Needed: 60,000 a year, three to a switch. The part takes 30 A from a swinging blade to the upper clip of a cartridge fuse.

Datum: the clip's screw axis, at the part's seat on a moulded base. x is across, y towards the blade, z up from the seat.
- Clip: a flat floor 11.4 mm wide in x and 11 in y, clamped under the part by an M4 screw from below. The screw needs 4 mm of thread.
- Fuse: underside at z 5.3, ending at y 6.35.
- Blade: pivots at y 14, z 16.5, against a face at x -8.7 that looks towards the fuse. It is 12 mm wide; its pivot has a 3 mm tenon to fix here.
- A moulded fuse stop fills x 1.5 to 7.5, y 7 to 10.5.
- A recess, x -12 to 6 and y -6.8 to 20.8, stops the part turning.

One bent piece saves a joint in the current path. I stamp it from 3 mm C260 brass, which bends well, takes a thread and needs no plating.

The tongue over the clip is 11.4 mm wide, to match the clip's flat floor. It serves as the screw's nut: a collar drawn up from the sheet gives 4 mm of M4 thread, and still passes 1.3 mm under the fuse.

Beyond y 6.5 the foot is cut back to x 1.2 to clear the fuse stop. That leaves 6.9 x 3 = 20.7 mm², or 1.4 A/mm².

An ear 12 mm wide, the same as the blade, turns up at the side with its inner face at x -8.7. It is 22.5 mm high, 6 mm past the pivot, so the blade has a full face to bear on. Its 3.1 mm hole takes the pivot's tenon, and its top corners are rounded by 4 mm.

The model, in FreeCAD:

```python
"""Hinge post. Its tongue is the nut of the upper fuse clip; its ear carries the blade. Its notch clears the fuse's end stop."""

import math

import FreeCAD as App
import Part
from FreeCAD import Vector

PIVOT_H = 16.5
CLIP_DROP = 14
BRASS_T = 3
TONGUE_W = 11.4
TONGUE_END = 6.5
POST_W = 12
POST_TOP = 6
PIVOT_TENON_D = 3
FUSE_STOP_X = 4.5
FUSE_STOP_W = 6
M4 = 4
RIVET_PLAY = 0.05
RECESS_PLAY = 0.6

notch_x = FUSE_STOP_X - (FUSE_STOP_W + RECESS_PLAY) / 2
foot_end = CLIP_DROP + POST_W / 2
foot = Part.Face(Part.makePolygon([
    Vector(-TONGUE_W / 2, -TONGUE_END, 0),
    Vector(TONGUE_W / 2, -TONGUE_END, 0),
    Vector(TONGUE_W / 2, TONGUE_END, 0),
    Vector(notch_x, TONGUE_END, 0),
    Vector(notch_x, foot_end, 0),
    Vector(-TONGUE_W / 2, foot_end, 0),
    Vector(-TONGUE_W / 2, -TONGUE_END, 0),
])).extrude(Vector(0, 0, BRASS_T))
tongue_corners = [
    e for e in foot.Edges
    if abs(e.CenterOfMass.y + TONGUE_END) < 1e-4
    and abs(e.CenterOfMass.z - BRASS_T / 2) < 1e-4
]
foot = foot.makeFillet(1.5, tongue_corners)

# A hole that is extruded from the sheet; a tapped one is one diameter long.
collar = Part.makeCylinder((M4 + BRASS_T) / 2, M4)
bore = Part.makeCylinder(M4 / 2, M4)

# A bent strip, its inside radius the sheet's thickness
bend_x = -TONGUE_W / 2
bend_z = 2 * BRASS_T
outer_x = bend_x - 2 * BRASS_T
inner_x = bend_x - BRASS_T
top = PIVOT_H + POST_TOP
y0 = CLIP_DROP - POST_W / 2
outer_mid = 2 * BRASS_T * math.sqrt(0.5)
inner_mid = BRASS_T * math.sqrt(0.5)

p1 = Vector(0, y0, 0)
p2 = Vector(bend_x, y0, 0)
p3 = Vector(outer_x, y0, bend_z)
p4 = Vector(outer_x, y0, top)
p5 = Vector(inner_x, y0, top)
p6 = Vector(inner_x, y0, bend_z)
p7 = Vector(bend_x, y0, BRASS_T)
p8 = Vector(0, y0, BRASS_T)
profile = Part.Wire([
    Part.LineSegment(p1, p2).toShape(),
    Part.Arc(p2, Vector(bend_x - outer_mid, y0, bend_z - outer_mid), p3).toShape(),
    Part.LineSegment(p3, p4).toShape(),
    Part.LineSegment(p4, p5).toShape(),
    Part.LineSegment(p5, p6).toShape(),
    Part.Arc(p6, Vector(bend_x - inner_mid, y0, bend_z - inner_mid), p7).toShape(),
    Part.LineSegment(p7, p8).toShape(),
    Part.LineSegment(p8, p1).toShape(),
])
flange = Part.Face(profile).extrude(Vector(0, POST_W, 0))
ear_corners = [
    e for e in flange.Edges
    if abs(e.CenterOfMass.z - top) < 1e-4
    and abs(abs(e.CenterOfMass.y - CLIP_DROP) - POST_W / 2) < 1e-4
]
flange = flange.makeFillet(4, ear_corners)

pivot_hole = Part.makeCylinder(
    PIVOT_TENON_D / 2 + RIVET_PLAY,
    BRASS_T,
    Vector(outer_x, CLIP_DROP, PIVOT_H),
    Vector(1, 0, 0),
)

post = foot.fuse(collar).cut(bore).fuse(flange).cut(pivot_hole).removeSplitter()

result = post
Part.show(result)
```
